Four motor leads leave the side of a 40 mm wide motor through a rubber grommet. The grommet sits in an open notch, and something must keep it there when the leads are tugged. It also shows, on the outside of a painted machine part.

Datum: the seam behind the stator frame, on the side face's centre line; forward is positive.
- Grommet: foot 9 mm wide in the notch, flush with the face. Above it is a neck 7.4 mm wide, from +5 to −1 mm and 1 mm high, then a wider head.
- Fixing: two M2 threads at −2.75 mm, 6.5 mm either side of centre.
- A second grommet's collar, 6.6 mm wide, starts at −4.4 mm.
- The next seam is at −5.5 mm and must stay free.

IP55 surroundings, 30,000 a year.

The grommet already offers a groove, so a flat plate that slides into it from the front is enough. It is 1 mm thick, to match the neck.

A slot 7.4 mm wide runs in from the rear edge to +5 mm. Its sides cover the grommet's 9 mm foot by 0.8 mm each, and its end lies against the neck. Leaving the slot open at the rear lets the plate slide on, and it also clears the second grommet's collar by 0.4 mm a side.

Two 2.2 mm holes take the screws. The narrowest strips beside them are about 1.6 mm, more than the sheet's thickness, so they pierce cleanly. The rear edge stops at −5.4 mm, 0.1 mm before the next seam. The front is a half circle of 11 mm radius, and the other corners are rounded to 0.6 mm.

Stainless 304 needs no coating that a tool could chip. The plate is pierced and blanked, then tumbled to take off the sharp edges near the wires.

CAD program (build123d, mm):

```python
"""Lead plate. It slides into the grommet's groove and keeps it in; y = 0 is the seam behind the frame."""

from build123d import *

BRACKET_L = 9
FRAME_L = 55
PLATE_L = 5.5
Z_FRAME = -BRACKET_L
Z_PLATE = Z_FRAME - FRAME_L
CLEAR = {2: 2.2, 2.5: 2.7, 3: 3.4}
OUTLET_NECK_W = 7.4
Z_OUTLET_NECK = -59
LEAD_PLATE_T = 1
LEAD_PLATE_R = 11
LEAD_PLATE_M = 2
LEAD_SCREW_Y = 6.5
Z_LEAD_PLATE, Z_LEAD_SCREW = -60, Z_PLATE - PLATE_L / 2

centre, rear = Z_LEAD_PLATE - Z_PLATE, -PLATE_L + 0.1
with BuildPart() as plate:
    with BuildSketch() as blank:
        with BuildLine():
            nose = CenterArc((0, centre), LEAD_PLATE_R, 0, 180)
            Polyline(nose @ 1, (-LEAD_PLATE_R, rear), (-OUTLET_NECK_W / 2, rear), (-OUTLET_NECK_W / 2, Z_OUTLET_NECK - Z_PLATE),
                     (OUTLET_NECK_W / 2, Z_OUTLET_NECK - Z_PLATE), (OUTLET_NECK_W / 2, rear), (LEAD_PLATE_R, rear), nose @ 0)
        make_face()
        fillet([v for v in blank.vertices() if abs(v.Y - centre) > 0.01], 0.6)
        with Locations(*[(side * LEAD_SCREW_Y, Z_LEAD_SCREW - Z_PLATE) for side in (-1, 1)]):
            Circle(CLEAR[LEAD_PLATE_M] / 2, mode=Mode.SUBTRACT)
    extrude(amount=LEAD_PLATE_T, dir=(0, 0, 1))

result = plate.part
```
